This wheel is the driven half of a compound gear in a small servo: a 14-tooth steel pinion of module 0.3, shifted +0.3 and 6.9 mm away, turns it at 1,120 rpm and pushes with 25 N at stall. It passes the torque to its own pinion through 11 cut-down teeth of module 0.3, shifted +0.3 and thinned by 0.01 mm, 3.3 mm across (+0.008/0), which bear over 0.55 mm of their height. Measured from the top of the wheel below, the pinion's shoulder is at 0.3 mm and the next wheel starts at 1.5 mm. During assembly the wheel is lowered past the motor's pinion, 11 teeth of module 0.3 shifted +0.3, which stands 6.49 mm from its axis. Production is 30,000 a year, and the gears run in grease.

With 6.9 mm between the axes, 2 x 6.9/0.3 - 14 gives 32 teeth. Shifted -0.3, the same teeth also fit the motor's pinion at 6.49 mm, so the wheel slides down through it.

The height allows 0.9 mm of face with 0.3 mm clear above and below. The load is then 25/(0.9 x 0.3) = 93 MPa before the tooth-form factor, too much for plastic teeth. The wheel is turned from 16MnCr5, broached, hobbed and case-hardened.

The hole copies the pinion's 11 teeth. At stall 0.12 N m acts at a radius of about 1.55 mm, so 77 N is shared by flanks that are 0.2 mm high: under 70 MPa. The press fit therefore need not carry torque. The hole is 3.29 mm across, only 0.01 smaller than the stub, because a tighter fit could crack a hardened wheel.

CAD program (CadQuery, mm):

```python
"""Third wheel. z = 0 is its underside, on the pinion's shoulder, 0.3 above the top of the wheel below."""

import math
import cadquery as cq

MESHES = [(11, 32, 0.3), (11, 35, 0.3), (14, 32, 0.3), (11, 35, 0.3), (10, 28, 0.5)]
PRESSURE_ANGLE, SHIFT = 20, [0.3, 0.3, 0.3, 0.3, 0.4]  # pinions are shifted out, wheels in
BACKLASH = [0.034, 0.034, 0.03, 0.02, 0.02]  # of each mesh, half off each gear; with the play on the pins, 0.7 degrees at the output
WHEEL_FACE = {1: 2, 2: 0.8, 3: 0.9, 4: 2}
STUB_PRESS, STUB_PILOT = {1: 0.06, 2: 0.01, 3: 0.01, 4: 0.01}, {1: 2.9, 2: 3.8, 3: 2.9, 4: 4.4}


def polar(radius, radians):
    return radius * math.cos(radians), radius * math.sin(radians)


class Teeth:
    def __init__(self, count, module, shift, thinning):
        self.count, self.module, self.shift, self.thinning = count, module, shift, thinning


def pinion_of(gear):
    count, _, module = MESHES[gear]
    return Teeth(count, module, SHIFT[gear], BACKLASH[gear] / 2)


def wheel_of(gear):
    _, count, module = MESHES[gear - 1]
    return Teeth(count, module, -SHIFT[gear - 1], BACKLASH[gear - 1] / 2)


def tip_d(teeth):
    return teeth.module * (teeth.count + 2 + 2 * teeth.shift)


def flank(teeth):
    """(radius, half the tooth's angle) at the root and at three points of the involute, the last just beyond the tip."""
    pitch, alpha, outer = teeth.module * teeth.count / 2, math.radians(PRESSURE_ANGLE), tip_d(teeth) / 2 + 0.02
    base, root = pitch * math.cos(alpha), pitch - teeth.module * (1.25 - teeth.shift)
    thickness = teeth.module * (math.pi / 2 + 2 * teeth.shift * math.tan(alpha)) - teeth.thinning

    def half(radius):
        roll = math.acos(min(base / radius, 1))
        return thickness / (2 * pitch) + math.tan(alpha) - alpha - math.tan(roll) + roll

    start = max(base, root)
    return [(r, half(r)) for r in (root, start, (start + outer) / 2, outer)]


def tooth_gaps(teeth, height):
    """All gaps of an involute gear that has a tooth on +X."""
    points = flank(teeth)
    left = [polar(r, math.pi / teeth.count - half) for r, half in points]
    right = [(x, -y) for x, y in left]
    gap = (
        cq.Workplane("XY")
        .moveTo(*left[0])
        .lineTo(*left[1])
        .threePointArc(left[2], left[3])
        .threePointArc((points[3][0], 0), right[3])
        .threePointArc(right[2], right[1])
        .lineTo(*right[0])
        .close()
        .extrude(height)
        .val()
    )
    return (
        cq.Workplane("XY")
        .polarArray(0, 180 / teeth.count, 360, teeth.count)
        .eachpoint(lambda loc: gap.moved(loc))
    )


def stub_d(gear):
    """A pinion's teeth are turned down to their pitch circle where the wheel sits."""
    return pinion_of(gear).count * pinion_of(gear).module


def stub_hole(gear, height):
    """The wheel's splined hole: the stub's own flanks, and tight on its tips."""
    return (
        cq.Workplane("XY")
        .circle((stub_d(gear) - STUB_PRESS[gear]) / 2)
        .extrude(height)
        .cut(tooth_gaps(pinion_of(gear), height))
        .union(cq.Workplane("XY").circle(STUB_PILOT[gear] / 2).extrude(height))
    )


gear = 3

wheel = (
    cq.Workplane("XY")
    .circle(tip_d(wheel_of(gear)) / 2)
    .extrude(WHEEL_FACE[gear])
    .cut(tooth_gaps(wheel_of(gear), WHEEL_FACE[gear]))
    .cut(stub_hole(gear, WHEEL_FACE[gear]))
)

result = wheel
```
